Please design the jaw of an air gripper for 60 mm pipes. Each gripper has two, facing each other; 2,000 a year. Datum: the pivot with the jaw open, x outward, z up.

- Pivot: 3 m6 dowel in an 8.2 mm slot. The slot's cheeks reach out to x = 4.5 and end at z = -17; behind the claw a lip runs on to z = -19.3, its inner face 6.4 mm from the slot's mid-plane.
- Swing: 16 degrees inward to shut.
- Piston: domed nose, 12 mm across, pushes outward at z = 15 with 85 N, from x = 3.1 to 7.3.
- Stops: open, a flat at x = 2.5, from z = 21.4 to 25.5; shut, a vertical face at x = -7.
- Spring: 6 mm outside, along x at z = -8, its end at x = 6; up to 33 N.
- Pad: bonded, 11.4 mm wide, back radius 33 about (-4, -52.5), from -32 to +67 degrees, with a key 3.8 mm wide and 1.4 deep.
- Room: nothing beyond x = 40.
- Knock: 80 N at the tip, along x.

Keep it light; it rides on a robot arm.

Lightness and the knock point to 6061-T6, milled from plate and hard anodised. The shape is symmetrical about its mid-plane, so the same jaw turned over serves the other side.

The lever is 8 mm thick to run in the slot, and the claw widens to 12 mm to carry the pad, which leaves 0.4 mm to the lip. The step between them leans 8 degrees, half the swing, so it clears the cheeks at both ends of travel. The piston's flat leans as much and stands square at half stroke. A 6 mm rib stiffens the tail behind it.

The spring sits in a pocket 6.4 mm wide and 9.5 deep. Beside it the knock gives 80 x 63.5 = 5,080 N mm on about 47 mm³, or 110 MPa, well below the 240 MPa yield.

The heel is cut to lie flat on its stop when shut. A groove 4 mm wide and 1.5 deep takes the key, with ends of 8 mm radius as a 16 mm disc cutter leaves them. The pivot is reamed to 3.07 mm, and the coating closes it to 3.04.

CAD program (build123d, mm):

```python
"""Jaw."""

import math
from build123d import *

def sin(degrees):
    return math.sin(math.radians(degrees))


def cos(degrees):
    return math.cos(math.radians(degrees))


def tan(degrees):
    return math.tan(math.radians(degrees))


EDGE = 0.3  # broken edges and lead-ins
PIVOT_X = 10
SWING = 16  # of each jaw, from open to shut
SPRING_ARM = 8  # pivot to spring axis
LEAN = SWING / 2  # faces that lean so far in the open jaw stand square at half stroke
CHANNEL_X = 12.5
WEB_T = 6
LEVER_T = 8
CLAW_T = 12
STEP_DROP = 18.3  # pivot to the step between lever and claw
BACK_CENTRE, BACK_R = (-PIVOT_X, -52.3), 44
SEAT_CENTRE, SEAT_R = (-4, -52.5), 33
TIP_Z, TIP_OUTER_R, TIP_INNER_R = -71.5, 2, 0.8
TAIL_TOP, TAIL_R = (7.1, 22.5), 2
KNEE, KNEE_R = (7.9, 8), 100
WAIST, WAIST_R = (7.4, -12), 10
RIB_ROOT, RIB_PEAK, RIB_FOOT = (7, 15.7), (10.9, 14.2), (7, -6.5)  # stiffens the tail behind the piston
RIB_T = 6
RIB_PEAK_R = 1.5
RIB_ROOT_R = 1.6
LAND_X, LAND_Z = CHANNEL_X - PIVOT_X, 20  # the tail rests on its land; the piston bears below it
FACE_END_Z, FACE_END_R = 11, 10  # below the piston's face the tail thickens again
BOSS_R, NECK_X, NECK_R = 3.5, 3, 3.2
HEEL_OFFSET = PIVOT_X - WEB_T / 2  # the heel lies flat on its stop, at x = -7, when the jaw is shut
PIVOT_HOLE_D = 3.07  # reamed; hard anodising closes it to 3.04, and it runs greased on the dowel
POCKET_D, POCKET_L = 6.4, 9.5  # seats and guides the spring; the lever has 25 MPa here when it grips at 8 bar
GROOVE_W, GROOVE_DEEP, GROOVE_END_R, GROOVE_INSET = 4, 1.5, 8, 11  # keys the pad; inset in degrees
PAD_FROM, TEETH, TOOTH_ANGLE = -32, 33, 3
PAD_ARC = TEETH * TOOTH_ANGLE
PAD_MIDDLE = PAD_FROM + PAD_ARC / 2
DOWN = (Align.CENTER, Align.CENTER, Align.MAX)


def corner(sketch, near):
    return sketch.vertices().sort_by_distance((*near, 0))[0]


def polygon(*points, mode=Mode.ADD):
    return Polygon(*points, align=None, mode=mode)


def hole_cutter(d, length):
    """A through hole along Z, centred, with a lead-in at both ends."""
    r, half = d / 2, length / 2
    with BuildPart() as hole:
        with BuildSketch(Plane.XZ):
            polygon((0, -half), (r + EDGE, -half), (r, EDGE - half), (r, half - EDGE), (r + EDGE, half), (0, half))
        revolve(axis=Axis.Z)
    return hole.part


def heel_x(z):
    return -(HEEL_OFFSET + z * sin(SWING)) / cos(SWING)


def jaw_outline():
    """Tail, pivot boss, heel and claw, as seen from the front."""
    heel_top = (BOSS_R * cos(SWING) - HEEL_OFFSET) / sin(SWING)
    heel_end = (heel_x(SEAT_CENTRE[1]), SEAT_CENTRE[1])
    face_end, neck = (LAND_X + (LAND_Z - FACE_END_Z) * tan(LEAN), FACE_END_Z), (NECK_X, BOSS_R)
    with BuildSketch() as outline:
        with Locations(BACK_CENTRE):
            Circle(BACK_R)
        polygon((-BOSS_R, 0), (-BOSS_R, heel_top), heel_end, (heel_end[0], TIP_Z), (BACK_R, TIP_Z), (BACK_R, 0), mode=Mode.INTERSECT)
        with Locations(SEAT_CENTRE):
            Circle(SEAT_R, mode=Mode.SUBTRACT)
        polygon((LAND_X, TAIL_TOP[1]), (LAND_X, LAND_Z), face_end, neck, (-BOSS_R, BOSS_R), (-BOSS_R, heel_top), (WAIST[0], heel_top), WAIST, KNEE, TAIL_TOP)
        for near, radius in ((face_end, FACE_END_R), (neck, NECK_R), ((-BOSS_R, BOSS_R), BOSS_R), (WAIST, WAIST_R), (KNEE, KNEE_R),
                             (TAIL_TOP, TAIL_R), ((BACK_R, TIP_Z), TIP_OUTER_R), ((0, TIP_Z), TIP_INNER_R)):
            fillet(corner(outline, near), radius)
    return outline.sketch


def claw_outline():
    """The part of the jaw below the step, which is thicker than the slot."""
    with BuildSketch() as claw:
        add(jaw_outline())
        with Locations(Rotation(0, 0, LEAN)), Locations((0, -STEP_DROP)):
            Rectangle(4 * BACK_R, 2 * BACK_R, align=(Align.CENTER, Align.MAX), mode=Mode.INTERSECT)
    return claw.sketch


def rib_outline(root_r=RIB_ROOT_R):
    """The jaw's middle layer, with the rib on the back of the tail."""
    with BuildSketch() as rib:
        add(jaw_outline())
        polygon(RIB_ROOT, RIB_FOOT, RIB_PEAK)
        fillet(corner(rib, RIB_ROOT), root_r)
        fillet(corner(rib, RIB_PEAK), RIB_PEAK_R)
    return rib.sketch


def groove_outline(middle=0, play=0):
    """The groove that keys the pad, about the centre of the seat."""
    with BuildSketch() as groove:
        with BuildLine(mode=Mode.PRIVATE) as path:
            CenterArc((0, 0), SEAT_R + GROOVE_DEEP - GROOVE_END_R, middle - PAD_ARC / 2 + GROOVE_INSET, PAD_ARC - 2 * GROOVE_INSET)
        SlotArc(path.wire(), 2 * (GROOVE_END_R - play))
        Circle(SEAT_R - 0.5, mode=Mode.SUBTRACT)
    return groove.sketch


with BuildPart() as jaw:
    extrude(Plane.XZ * claw_outline(), amount=CLAW_T / 2, both=True)
    faces = jaw.faces().sort_by(Axis.Y)
    chamfer(faces[0].edges() + faces[-1].edges(), EDGE)
    extrude(Plane.XZ * jaw_outline(), amount=LEVER_T / 2, both=True)
    extrude(Plane.XZ * rib_outline(), amount=RIB_T / 2, both=True)
    extrude(Plane.XZ * Pos(*SEAT_CENTRE) * groove_outline(PAD_MIDDLE), amount=GROOVE_W / 2, both=True, mode=Mode.SUBTRACT)
    with Locations(Plane.XZ):
        add(hole_cutter(PIVOT_HOLE_D, LEVER_T), mode=Mode.SUBTRACT)
    with Locations(Plane(origin=(-BOSS_R, 0, -SPRING_ARM), z_dir=(-1, 0, 0))):  # spring pocket with its lead-in
        Cylinder(POCKET_D / 2, POCKET_L, align=DOWN, mode=Mode.SUBTRACT)
        Cone(POCKET_D / 2, POCKET_D / 2 + EDGE, EDGE, align=DOWN, mode=Mode.SUBTRACT)

result = jaw.part
```
